A parachute door in a drone's belly is only a 1 mm ABS skin, 230 × 109 mm and slightly curved. It needs stiffening and its half of the hinge. Datum: the middle of the hinge axis, with x to the right, y forward and z into the aircraft.

- The door's inner face lies at z 2.8 by the hinge. The surrounding rim leaves x ±110 and y 5 to 104 free. To make room for the hinge, the door's skin is cut away over x ±31 from its rear edge to y 7.8, and the rim over x ±22.3.
- The hinge pin is 3 mm thick. The fixed knuckles, 8 mm across, start at x ±22.3.
- A spring coil fills x ±7 round the pin. Its 0.9 mm leg points forward at x −6.5, z 4.8, for 15 mm.
- A latch block, 16 mm wide, stands on the frame at y 87 to 95; its two 2.2 mm screws come through the door at x ±4.5, y 91.
- The packed canopy rests on top, so stay within 3 mm of the door, except at the hinge.

Canopy and pilot spring press with 16 N. The door swings 185°. Damp, 0 to 40 °C; 150 a year.

Stiffener and hinge in one piece save a joint where the door is pulled. At 150 a year, with a curved underside and knuckles, I print it in PETG, bonding face up.

The frame is 218.8 mm wide, which leaves 0.6 mm to the rim on each side, and 2.4 mm thick, under the canopy's limit. Two panes of about 87 × 72 mm save some 38 g. What remains is an 8 mm border at the front and sides, 14 mm at the rear and a 28 mm spine. The spine takes the latch block, whose screws get 2.5 mm holes, and leads its pull back to the hinge.

Two knuckles, 8 mm across, run from x 8 to 22 on each side, between the spring and the fixed knuckles. A thicker leaf ties them to the frame, with a 1.6 mm groove for the spring's leg. Printed bores don't line up well enough for a 3 mm pin, so both are drilled in line to 3.2 mm.

The model, in CadQuery:

```python
"""Door frame. Stiffens the door, and carries its knuckles.

It is modelled in its place in the aircraft: the origin is on the chord plane at the nose face, with x to the right, y forward and z up. A station is a distance aft of the nose face.
The brief's datum, the middle of the hinge axis, lies at (0, -507.5, -18.1), and its y slopes 8.5 degrees down toward the front."""

import math
import cadquery as cq

UPPER, LOWER = 1, -1
RIGHT, LEFT = 1, -1
HANDS = (RIGHT, LEFT)
JOINT_X = 255
APEX = 64.5  # station at which the two leading edges would meet
SWEEP_IN, SWEEP_OUT, SWEEP_X, SWEEP_BLEND = 16, 22.7, 480, 220
TAIL, TAIL_X, TAIL_ANGLE = 596, 152, 44
KINK_X = 323
TRAIL_SWEEP = 5.6
NOSE_R, NOSE_LIP, NOSE_BLEND = 30, 5, 1250
WING_SECTION = {UPPER: (0.14, 0.22, 0.185, 0.115, 0.05), LOWER: (0.14, 0.08, 0.11, 0.145, 0.17)}
BODY_SECTION = {UPPER: (0.265, 0.245, 0.2, 0.19, 0.04), LOWER: (0.265, 0.12, 0.145, 0.21, 0.21)}
BODY_X = 105  # from here the body's section fades into the wing's
WALL = 1
RIM = 0.1  # a glue line
TRAIL_SEAM = 0.12
EDGE = WALL + TRAIL_SEAM
TOOL_DRAFT, SKIRT = 5, (0.6, 1.8, 4, 7)  # the forming tool runs on past the chord plane
CHUTE_BAY = (110, 403, 486)  # half width, first and last station; its walls are flush with the door's clear opening
HATCH_GAP = 0.5
DOOR_LEDGE_IN = 5
DOOR = (CHUTE_BAY[0] + DOOR_LEDGE_IN, CHUTE_BAY[1] - DOOR_LEDGE_IN, 507, 10)
KNUCKLE_R = 4
KNUCKLE_X = (8, 22, 30)
DOOR_PIN = (3, 60)
DOOR_FRAME_T, KNUCKLE_BORE, KEEPER_SCREW_X = 2.5, DOOR_PIN[0] + 0.2, 4.5
DOOR_DROP = 1.8
SPRING_WIRE = 0.9
SPRING_R = 4.8
SPRING_TURNS = 13
SPRING_PITCH = 1
SPRING_LEG = 15
KEEPER_S = (404, 412, 420)


def tan(degrees):
    return math.tan(math.radians(degrees))


def cos(degrees):
    return math.cos(math.radians(degrees))


def ramp(v, blend):
    """max(v, 0) with its corner rounded over +-blend."""
    return max(v, 0) if abs(v) >= blend else (v + blend) ** 2 / (4 * blend)


def fade(v, start, end):
    t = min(max((v - start) / (end - start), 0), 1)
    return t * t * (3 - 2 * t)


def crossing(inside, a, b):
    """The place between a (inside) and b (outside) where the test changes."""
    for _ in range(30):
        a, b = ((a + b) / 2, b) if inside((a + b) / 2) else (a, (a + b) / 2)
    return a


KINK_S = TAIL - tan(TAIL_ANGLE) * (KINK_X - TAIL_X)


def leading(x):
    """Station of the leading edge."""
    return APEX + tan(SWEEP_IN) * (2 * ramp(x, 40) - x) + (tan(SWEEP_OUT) - tan(SWEEP_IN)) * ramp(abs(x) - SWEEP_X, SWEEP_BLEND)


def trailing(x, station=TAIL):
    """Station of the trailing edge. Its corners soften toward the front, so that they leave no crease in the skin."""
    soft = 2 + 0.45 * max(TAIL - station, 0)
    corner = ramp(x - TAIL_X, soft) + ramp(-x - TAIL_X, soft)
    return TAIL - tan(TAIL_ANGLE) * corner + (tan(TAIL_ANGLE) + tan(TRAIL_SWEEP)) * ramp(abs(x) - KINK_X, 10 + 0.6 * ramp(KINK_S - 20 - station, 20))


def squared(x, station, side):
    """The square of the outer skin's height: the wing's section, blended into the nose cylinder."""
    front = leading(x)
    chord = trailing(x, station) - front
    t, body = (station - front) / chord, 1 - fade(abs(x), BODY_X, JOINT_X)
    shape = [w + (b - w) * body for w, b in zip(WING_SECTION[side], BODY_SECTION[side])]
    u = min(max(t, 0), 1)
    fullness = sum(a * math.comb(4, k) * u ** k * (1 - u) ** (4 - k) for k, a in enumerate(shape))
    wing = t * (chord * (1 - u) * fullness) ** 2
    nose = NOSE_R ** 2 - EDGE ** 2 - x * x - 0.1 * ramp(station - 105, 35) ** 2
    return EDGE ** 2 + nose + ramp(wing - nose, NOSE_BLEND * fade(station, 30, 72))


def gradient(x, station, side):
    return ((squared(x + 0.05, station, side) - squared(x - 0.05, station, side)) / 0.1, (squared(x, station + 0.05, side) - squared(x, station - 0.05, side)) / 0.1)


def height(x, station, side, inset=0):
    """Height of the skin over the chord plane, or of the face that lies inset under it."""
    q = squared(x, station, side)
    if inset:
        q = q - inset * math.hypot(2 * math.sqrt(q), *gradient(x, station, side)) + inset ** 2 if q > inset ** 2 else 0
    return math.sqrt(max(q, 0))


def spot(x, station, z=0):
    return cq.Vector(x, -station, z)


def on_skin(x, station, side):
    """The plane that touches the skin there, its z pointing out."""
    (across, along), z = gradient(x, station, side), height(x, station, side)
    normal = cq.Vector(-across, along, 2 * side * z).normalized()
    return cq.Plane(spot(x, station, side * z), cq.Vector(0, 1, 0).cross(normal), normal)


def arch(start, end, side, inset, count):
    """One section of a half body between two points: the skin's curve, which runs on past the chord plane as a skirt."""
    places = [start + (end - start) * ((1 - math.cos(math.pi * k / count)) / 2) for k in range(count + 1)]
    points = [p + cq.Vector(0, 0, side * max(height(p.x, -p.y, side, inset), TRAIL_SEAM)) for p in places]
    skirt = lambda p, q: [p + (p - q).normalized() * (drop * tan(TOOL_DRAFT)) - cq.Vector(0, 0, side * (drop + inset / 2)) for drop in SKIRT]
    points = [*skirt(start, end)[::-1], *points, *skirt(end, start)]
    return cq.Wire.assembleEdges([cq.Edge.makeSpline(points, parameters=list(range(len(points)))), cq.Edge.makeLine(points[-1], points[0])])


def spaced(first, last, count, step):
    """So many places from first to last, whose distances follow step(place)."""
    fine, run = [first + (last - first) * k / 600 for k in range(601)], [0]
    for a, b in zip(fine, fine[1:]):
        run.append(run[-1] + 1 / step((a + b) / 2))
    places = []
    for k in range(count):
        r = run[-1] * k / (count - 1)
        i = min(sum(v <= r for v in run), 600)
        places.append(fine[i] - (fine[i] - fine[i - 1]) * (run[i] - r) / (run[i] - run[i - 1]))
    return places


def overrun(inset):
    """The trimming allowance behind the trailing edge."""
    return 3.5 if inset else 2


def half_width(station, side, inset):
    """Of the centre body, which is lofted a little past the joints."""
    limit = JOINT_X + 45
    rear = TAIL_X + (TAIL - station + overrun(inset) / cos(TAIL_ANGLE)) / tan(TAIL_ANGLE)
    front = crossing(lambda x: height(x, min(station, 160), side, inset) > EDGE - inset, 0, limit + 20)
    return limit - ramp(limit - front, 20) - ramp(limit - rear, 20)


def centre_body(side, inset=0):
    """Half of the centre section with its nose, lofted from front to tail; with an inset, the room inside."""
    step = lambda s: (9 - 5 * fade(s, 20, 55) + 10 * fade(s, 70, 130)) / math.hypot(1, (half_width(s + 1, side, 0) - half_width(s - 1, side, 0)) / 2)
    sections = [arch(spot(-(w := half_width(s, side, inset)), s), spot(w, s), side, inset, 44) for s in spaced(-NOSE_LIP, TAIL + overrun(inset), 80, step)]
    return cq.Workplane(obj=cq.Solid.makeLoft(sections))


def rounded_box(x, y, width, length, radius):
    """A prism from the chord plane down through the belly."""
    return cq.Workplane("XY", origin=(x, y, 0)).rect(width, length).extrude(60 * LOWER).edges("|Z").fillet(radius)


def layer(patch, start, end):
    """A solid that follows a patch, between two heights over it."""
    face = patch.translate(cq.Vector(0, 0, start)).val()
    return cq.Workplane(obj=cq.Solid.extrudeLinear(face, cq.Vector(0, 0, end - start)))


def keeper_screw_planes():
    return [on_skin(hand * KEEPER_SCREW_X, sum(KEEPER_S[1:]) / 2, LOWER) for hand in HANDS]


def belly(outline):
    """The patch of the belly's inner face that an outline covers."""
    return centre_body(LOWER, WALL).intersect(outline).faces("%BSPLINE")


DOOR_AXIS_S = DOOR[2] + HATCH_GAP / 2
DOOR_SKIN = on_skin(0, DOOR_AXIS_S, LOWER)
DOOR_HINGE = cq.Plane(DOOR_SKIN.origin + DOOR_SKIN.zDir * DOOR_DROP, cq.Vector(1, 0, 0), DOOR_SKIN.zDir * -1)  # y forward along the belly, z inward
SPRING_X = SPRING_TURNS * SPRING_PITCH / 2
SPRING_SEAT = SPRING_R - SPRING_WIRE / 2
LEAF = (DOOR_DROP + WALL + 0.3, 5.8)


def hinge_block(x, y, z):
    """A box between these limits in the door hinge's frame."""
    return (
        cq.Workplane(DOOR_HINGE)
        .transformed(offset=cq.Vector(min(x), min(y), z[0]))
        .box(abs(x[1] - x[0]), abs(y[1] - y[0]), z[1] - z[0], centered=False)
    )


def hinge_barrel(d, x):
    start = DOOR_HINGE.toWorldCoords(cq.Vector(min(x), 0, 0))
    return cq.Workplane(cq.Plane(start, DOOR_HINGE.yDir, DOOR_HINGE.xDir)).circle(d / 2).extrude(max(x) - min(x))


inner, outer = KNUCKLE_X[:2]
half, first, last, _ = DOOR
edge, bar, spine = DOOR_LEDGE_IN + 0.6, 8, 14

outline = rounded_box(0, -(first + last) / 2 + 2, 2 * (half - edge), last - first - 2 * edge - 4, 5)
for hand in HANDS:
    outline = outline.cut(rounded_box(hand * (half - edge - bar + spine) / 2, -(first + last) / 2 + 5, half - edge - bar - spine, last - first - 2 * (edge + bar) - 10, 6))

frame = layer(belly(outline), RIM, DOOR_FRAME_T)
frame = frame.union(hinge_block((-outer, outer), (KNUCKLE_R + 2, SPRING_LEG + 3), LEAF))
for hand in HANDS:
    frame = frame.union(hinge_block((hand * inner, hand * outer), (0, KNUCKLE_R + 2), LEAF))
    frame = frame.union(hinge_barrel(2 * KNUCKLE_R, (hand * inner, hand * outer)))
frame = frame.cut(hinge_barrel(KNUCKLE_BORE, (-outer, outer)))
frame = frame.cut(hinge_block((-SPRING_X - 0.8, -SPRING_X + 0.8), (0, SPRING_LEG + 1), (SPRING_SEAT, 8)))
for plane in keeper_screw_planes():
    frame = frame.cut(cq.Workplane(plane).circle(2.5 / 2).extrude(-4))

result = frame
```
